Main shell of a watertight action-camera housing; the camera must be visible inside. Datum on the camera's axis: x forward, y left, z up, mm.

- Camera 59×41, x −14 to 12; lens 22 across at y 15, z 5.5.
- Rear door: lip enters a 65×47 mouth at x −12 and reaches x −8; gasket, in a groove reaching 2.4 outside it, needs a shoulder at x −10.5. Hinge pin 2 across at x −10.7, z −30.5, in door slots 7.4 wide at y ±20.
- Latch pin 2 across at x −2.5, z 30.5, between cheeks 12.4 apart. A claw (tip y −3.3, top z 28.25, x 2.5–9.8) needs a catch above it.
- Four 2.5 stems, each with two 1.2 O-rings: top (x 0, y −20), front (y −19, z 7), right (x −4, z ±6.25). Each has a head 9 across, a 5.4 spring on a 5.4×0.8 washer, and inside the shell an E-clip 4.5 across, pushed on from the side. They press camera keys 7 across; the front key stands out to x 13.
- Window 31×2 on a 25×1.5 O-ring at x 19.7; eight 1.6 screws at (±8, ±17), (±17, ±8) round the lens.
- M5 pivot at z −34; 3.2 slots at y ±3.1.
- 0.3 MPa outside; 70 N each at hinge and latch. Yearly: 200,000.

Seals on four sides and a clear view in call for one piece, so I injection mould it in clear polycarbonate. It is drawn along the lens axis with 1° of draft, and slides form the top and side collars, lugs and fingers.

Walls are 2.5 mm. The mouth is thickened by a flange, because the gasket's seat widens it by 2.4 mm a side. Inside, 1.6 mm ribs locate the camera with 0.1 mm of play at their front ends, and four stops meet its front.

Each stem bore is 4.5 mm, which squeezes the O-rings by 17%, and a cone leads them in. A collar guards each button, with notches that drain it. The window's groove is 1.1 deep, a squeeze of 27%. The screw holes are blind and lie outside it, so none can leak.

The hinge lugs are 7 mm wide, with gussets that lead their load into the floor. Two 3 mm lugs take the latch pin, and a barbed post stands over the claw. Two 3 mm fingers fit the pivot's slots.

CAD program (CadQuery, mm):

```python
"""Body."""

import cadquery as cq
from math import acos, atan2, cos, hypot, radians, sin, tan

DRAFT, FINE_DRAFT = 1, 0.5
PLAY = 0.2  # between moulded faces that move
PIVOT_Z, PIVOT_HOLE = 13.5, 5.5
FINGER_R, FINGER_T, FINGER_PITCH = 7.5, 3, 6.2
STACK_Y = FINGER_PITCH + FINGER_T / 2
CASE_Z = 47.5
ROOM_W, ROOM_H, ROOM_R = 65, 47, 4.5  # width
WALL, FLANGE, FRONT_R = 2.5, 3.7, 4.5
MOUTH_X, SHOULDER_X, FLANGE_X, FRONT_X = -12, -10.5, -7.5, 15
RIB_T, RIB_X, RIB_END, RIB_PITCH, RIB_Y, RIB_PROUD = 1.6, -7, 13, 15, 6, 0.5
RIB_PLAY = 0.1  # to the camera at the ribs' front ends
STOPS = [(-24, -RIB_PITCH), (24, -RIB_PITCH), (-24, RIB_PITCH), (-RIB_Y, RIB_PITCH)]
CAMERA_W = 59
CAMERA_H = 41
CAMERA_SEAM = 10
CAMERA_FRONT = 12
KEY_D = 7
LENS_Y = 15
LENS_Z = 5.5
BOSS_W, BOSS_X, BOSS_POCKET, APERTURE = 38, 19.7, 32, 23
BEZEL_R = 6
SEAL_D = 25
SEAL_GROOVE_W = 2
SEAL_GROOVE_H = 1.1
SCREW_L = 6
SCREW_SEAT = 2.2
SCREW_PILOT = 1.35
SCREWS = [p for a in (-8, 8) for b in (-17, 17) for p in ((a, b), (b, a))]
CORING_D, CORING_PITCH = 5, 28.5
SIDE_X, SIDE_PITCH, TOP_Y, FRONT_Y, FRONT_Z = -4, 12.5, -20, -19, 7
COLLAR_D, COLLAR_BORE, COLLAR_H, DRAIN_W, DRAIN_H = 12.2, 9.8, 9, 2.6, 3
COLLAR_WAIST, COLLAR_BLEND, COLLAR_EDGE = 5.2, 0.6, 0.3
GLAND_D = 4.5
GLAND_FLOOR = 1
GLAND_TOP = 3.7
GLAND_BOSS = 7.6
GLAND_MOUTH, GLAND_LEAD = 4.9, 0.6  # a cone of 18 degrees leads the rings in
WASHER_D, WASHER_T = 5.4, 0.8
STEM_D = 2.5
CLIP_LANE_W, CLIP_LANE_L = 6.5, 14  # the way in for the front button's clip and its applicator
SPRING_Z = GLAND_TOP + WASHER_T
GROOVE_OUT = 2.4
HINGE_X, HINGE_Z, KNUCKLE_R = -10.7, -30.5, 2.6
HINGE_Y = 20
HINGE_LUG_T = 7
LUG_T = 3
GUSSET_X, GUSSET_H = 6, 1.8  # leads the lug's load into the floor and its rib
PIN_D = 2
TAKE_UP = 0.08  # running holes lie so far ahead of their pins, so that their play costs the gasket no squeeze
HINGE_PIN_L = 56
HOOK_PIN_X, HOOK_PIN_Z, LATCH_TILT = 12, 29.5, 2.5
LEVER_PIN = (-14.5, 0.4)
LEVER_W = 17.4
LATCH_LUG_Y = 4.5
LATCH_LUG_R = 3.4
CLAW_Y = -3.3
POST_X, POST_L, POST_T, POST_BARB, POST_UNDER, POST_TOP = 2.8, 6.5, 2.5, 1, 28.5, 30.6  # on the body


def taper(x):
    """How far the body's walls have leaned in at x."""
    return (x - MOUTH_X) * tan(radians(DRAFT))


def across(x, y=0):
    return cq.Workplane("YZ", origin=(x, y, 0))


def rounded(width, height, radius):
    return cq.Sketch().rect(width, height).vertices().fillet(radius)


def outline(offset):
    """The room's outline, grown by offset."""
    return rounded(ROOM_W + 2 * offset, ROOM_H + 2 * offset, ROOM_R + offset)


def eye(centre, radius, start, end):
    """Side view of a lug: from start, round the centre counter-clockwise, to end; as wide as the room."""
    touch = []
    for foot, way in ((start, 1), (end, -1)):
        dx, dz = foot[0] - centre[0], foot[1] - centre[1]
        angle = atan2(dz, dx) + way * acos(radius / hypot(dx, dz))
        touch.append((centre[0] + radius * cos(angle), centre[1] + radius * sin(angle)))
    return (
        cq.Workplane("XZ")
        .moveTo(*start)
        .lineTo(*touch[0])
        .tangentArcPoint(touch[1], relative=False)
        .lineTo(*end)
        .close()
        .extrude(ROOM_W / 2, both=True)
    )


def blade(side, y, thickness, neutral, way):
    """A slice of a side view at y, thinning by the fine draft upwards (way 1) or downwards (way -1) through the neutral height."""
    reach = 20
    lean = way * reach * tan(radians(FINE_DRAFT))
    low, high = thickness / 2 + lean, thickness / 2 - lean
    wedge = (
        across(0, y)
        .polyline([(-low, neutral - reach), (low, neutral - reach), (high, neutral + reach), (-high, neutral + reach)])
        .close()
        .extrude(40, both=True)
    )
    return side.intersect(wedge)


def cross_hole(x, z, d, length):
    return cq.Workplane("XZ", origin=(x, 0, z)).circle(d / 2).extrude(length / 2, both=True)


def in_case(x, z):
    """A point of the latch, as (x, z) of the body."""
    p = (LATCH * cq.Location((x, 0, z))).toTuple()[0]
    return p[0], p[2]


LATCH = cq.Location((HOOK_PIN_X, 0, HOOK_PIN_Z), (0, 1, 0), LATCH_TILT)
PORT = cq.Plane((BOSS_X, LENS_Y, LENS_Z), (0, 1, 0), (1, 0, 0))
BUTTONS = {
    "record": cq.Plane((0, TOP_Y, ROOM_H / 2 - taper(0)), (0, 1, 0), (0, 0, 1)),
    "mode": cq.Plane((FRONT_X, FRONT_Y, FRONT_Z), (0, 1, 0), (1, 0, 0)),
    "up": cq.Plane((SIDE_X, taper(SIDE_X) - ROOM_W / 2, SIDE_PITCH / 2), (0, 0, 1), (0, -1, 0)),
    "down": cq.Plane((SIDE_X, taper(SIDE_X) - ROOM_W / 2, -SIDE_PITCH / 2), (0, 0, 1), (0, -1, 0)),
}
LEVER_X, LEVER_Z = in_case(*LEVER_PIN)
MOUNT_Z = PIVOT_Z - CASE_Z


def room():
    """The body's inside: the camera's room, the gasket's seat, a pocket for the lens, and one for the front key with a lane for its clip."""
    hollow = (
        across(MOUTH_X)
        .placeSketch(outline(0))
        .extrude(FRONT_X - WALL - MOUTH_X, taper=DRAFT)
        .faces(">X")
        .edges()
        .fillet(FRONT_R - WALL)
    )
    seat = across(MOUTH_X).placeSketch(outline(GROOVE_OUT)).extrude(SHOULDER_X - MOUTH_X, taper=DRAFT)
    lens = (
        cq.Workplane(PORT)
        .workplane(offset=CAMERA_SEAM - BOSS_X)
        .circle(BOSS_POCKET / 2)
        .extrude(BOSS_X - WALL - CAMERA_SEAM, taper=DRAFT)
    )
    key = cq.Workplane(BUTTONS["mode"]).workplane(offset=-WALL).circle(KEY_D / 2 + 0.5).extrude(WALL, taper=DRAFT)
    lane = (
        cq.Workplane(BUTTONS["mode"])
        .workplane(offset=-WALL)
        .pushPoints([(CLIP_LANE_L / 2, 0)])
        .placeSketch(rounded(CLIP_LANE_L, CLIP_LANE_W, 1))
        .extrude(WALL, taper=DRAFT)
    )
    return hollow.union(seat).union(lens).union(key).union(lane)


def collars(count):
    """One button collar, or a pair that is blended at its waist; the rim is rounded."""
    plan = cq.Sketch().push([(i * SIDE_PITCH, 0) for i in range(count)]).circle(COLLAR_D / 2 + 0.1)
    if count == 2:
        waist = cq.selectors.BoxSelector((SIDE_PITCH / 2 - 1, -COLLAR_D, -1), (SIDE_PITCH / 2 + 1, COLLAR_D, 1))
        plan = (
            plan.reset()
            .push([(SIDE_PITCH / 2, 0)])
            .rect(DRAIN_W, COLLAR_WAIST)
            .clean()
            .reset()
            .vertices(waist)
            .fillet(COLLAR_BLEND)
        )
    return cq.Workplane("XY").placeSketch(plan).extrude(COLLAR_H, taper=DRAFT).faces(">Z").edges().fillet(COLLAR_EDGE)


top, inside = ROOM_H / 2 + 1, FRONT_X - WALL
well = (
    cq.Workplane("XZ")
    .polyline([
        (0, -1), (STEM_D / 2 + 0.1, -1), (STEM_D / 2 + 0.1, GLAND_FLOOR), (GLAND_D / 2, GLAND_FLOOR), (GLAND_D / 2, GLAND_TOP - GLAND_LEAD),
        (GLAND_MOUTH / 2, GLAND_TOP), (WASHER_D / 2 + 0.1, GLAND_TOP), (WASHER_D / 2 + 0.1, SPRING_Z), (GLAND_BOSS / 2, SPRING_Z), (GLAND_BOSS / 2 + 0.05, WALL + 0.5),
        (COLLAR_BORE / 2 - 0.1, WALL + 0.5), (COLLAR_BORE / 2, COLLAR_H), (0, COLLAR_H),
    ])
    .close()
    .revolve(360, (0, 0, 0), (0, 1, 0))
)
drain = (
    cq.Workplane("YZ", origin=(0, 0, COLLAR_H))
    .polyline([(-DRAIN_W / 2, 0), (0.1 - DRAIN_W / 2, -DRAIN_H), (DRAIN_W / 2 - 0.1, -DRAIN_H), (DRAIN_W / 2, 0)])
    .close()
    .extrude(SIDE_PITCH / 2 + 0.2, both=True)
    .edges("|X and <Z")
    .fillet(0.7)
)
latch_lug = eye((LEVER_X, LEVER_Z), LATCH_LUG_R, (LEVER_X + 4.5, top), (LEVER_X - 4, top))
hinge_lug = eye((HINGE_X + TAKE_UP, HINGE_Z), KNUCKLE_R, (MOUTH_X + 0.1, -top - 2), (FLANGE_X + 1, -top - 1))
gusset = (
    cq.Workplane("XZ")
    .polyline([
        (HINGE_X + 1, -top), (HINGE_X + 1, -ROOM_H / 2 - WALL - GUSSET_H), (FLANGE_X, -ROOM_H / 2 - WALL - GUSSET_H),
        (GUSSET_X, -top - 1), (GUSSET_X, -top),
    ])
    .close()
    .extrude(ROOM_W / 2, both=True)
)
hinge_side = hinge_lug.union(gusset)
finger = eye((0, MOUNT_Z), FINGER_R, (-FINGER_R - 0.3, -top), (FINGER_R + 1, -top))

# Tub and flange
body = (
    across(MOUTH_X)
    .placeSketch(outline(WALL))
    .extrude(FRONT_X - MOUTH_X, taper=DRAFT)
    .faces(">X")
    .edges()
    .fillet(FRONT_R)
)
flange = (
    across(MOUTH_X)
    .placeSketch(outline(FLANGE))
    .extrude(FLANGE_X - MOUTH_X, taper=DRAFT)
    .faces(">X")
    .edges()
    .chamfer(1.5)
)
body = body.union(flange)

# Lens boss
body = body.union(
    cq.Workplane(PORT)
    .placeSketch(rounded(BOSS_W, BOSS_W, BEZEL_R - 0.5))
    .extrude(-(BOSS_X - FRONT_X + FRONT_R), taper=-FINE_DRAFT)
)

# Side ribs and button collars
body = body.union(
    cq.Workplane("XZ", origin=((RIB_X + RIB_END) / 2, -ROOM_W / 2, 0))
    .pushPoints([(0, -RIB_PITCH), (0, 0), (0, RIB_PITCH)])
    .slot2D(RIB_END - RIB_X, RIB_T)
    .extrude(WALL + RIB_PROUD, taper=3 * DRAFT)
)
for name, count in (("record", 1), ("mode", 1), ("down", 2)):
    body = body.union(collars(count).val().moved(BUTTONS[name].location))

# Wall over the clip's lane, from the front collar to the lens boss
body = body.union(
    cq.Workplane(BUTTONS["mode"])
    .rect(LENS_Y - FRONT_Y - BOSS_W / 2 + 1, CLIP_LANE_W + 2 * WALL, centered=(False, True))
    .extrude(WALL, taper=DRAFT)
)
body = body.cut(room())

# Ribs and stops that locate the camera; a floor rib backs it under the record button
rib_y, rib_z = CAMERA_W / 2 + RIB_PLAY + 2, CAMERA_H / 2 + RIB_PLAY + 2
body = body.union(
    across(inside + 0.5)
    .pushPoints([(-rib_y, -RIB_PITCH), (-rib_y, 0), (-rib_y, RIB_PITCH), (rib_y, -RIB_PITCH), (rib_y, RIB_PITCH)])
    .rect(4, RIB_T)
    .pushPoints([(-RIB_Y, rib_z), (RIB_Y, rib_z), (TOP_Y, -rib_z), (-TOP_Y, -rib_z)])
    .rect(RIB_T, 4)
    .extrude(RIB_X - inside - 0.5, taper=FINE_DRAFT)
)
body = body.edges(
    cq.selectors.BoxSelector(
        (RIB_X - 0.01, -CAMERA_W / 2 - 1, -CAMERA_H / 2 - 1),
        (RIB_X + 0.01, CAMERA_W / 2 + 1, CAMERA_H / 2 + 1),
    )
).chamfer(1.5)
body = body.union(across(inside).pushPoints(STOPS).circle(1.5).extrude(CAMERA_FRONT - inside, taper=10))

# Lens port: aperture, seal groove, screw holes and coring
body = (
    body.copyWorkplane(cq.Workplane(PORT))
    .circle(APERTURE / 2)
    .cutBlind(-WALL, taper=DRAFT)
    .copyWorkplane(cq.Workplane(PORT))
    .circle(SEAL_D / 2 + SEAL_GROOVE_W)
    .circle(SEAL_D / 2)
    .cutBlind(-SEAL_GROOVE_H)
    .pushPoints(SCREWS)
    .hole(SCREW_PILOT, SCREW_L - SCREW_SEAT + 0.6)
    .rarray(CORING_PITCH, CORING_PITCH, 2, 2)
    .circle(CORING_D / 2)
    .cutBlind(FRONT_X - BOSS_X, taper=DRAFT)
)

# Button glands and drains
for seat in BUTTONS.values():
    body = body.cut(well.val().moved(seat.location)).cut(drain.val().moved(seat.location))

# Barbed post for the slide lock
stem = [(-POST_T, top), (0, top), (0, POST_UNDER + 0.9), (-POST_T, POST_UNDER + 0.9)]
barb = [(-POST_T, POST_UNDER), (POST_BARB, POST_UNDER), (POST_BARB, POST_UNDER + 0.9), (-PLAY, POST_TOP), (-POST_T, POST_TOP)]
for points in (stem, barb):
    body = body.union(across(POST_X, CLAW_Y - PLAY).polyline(points).close().extrude(POST_L, taper=FINE_DRAFT))

# Latch lugs, hinge lugs and mount fingers
for side in (-1, 1):
    body = (
        body.union(blade(latch_lug, side * LATCH_LUG_Y, LUG_T, LEVER_Z, 1))
        .union(blade(hinge_side, side * HINGE_Y, HINGE_LUG_T, HINGE_Z, -1))
        .union(blade(finger, side * FINGER_PITCH / 2, FINGER_T, MOUNT_Z, -1))
    )
body = (
    body.cut(cross_hole(LEVER_X + TAKE_UP, LEVER_Z, PIN_D + PLAY, LEVER_W))
    .cut(cross_hole(HINGE_X + TAKE_UP, HINGE_Z, PIN_D + PLAY, HINGE_PIN_L))
    .cut(cross_hole(0, MOUNT_Z, PIVOT_HOLE, 2 * STACK_Y))
)

result = body
```
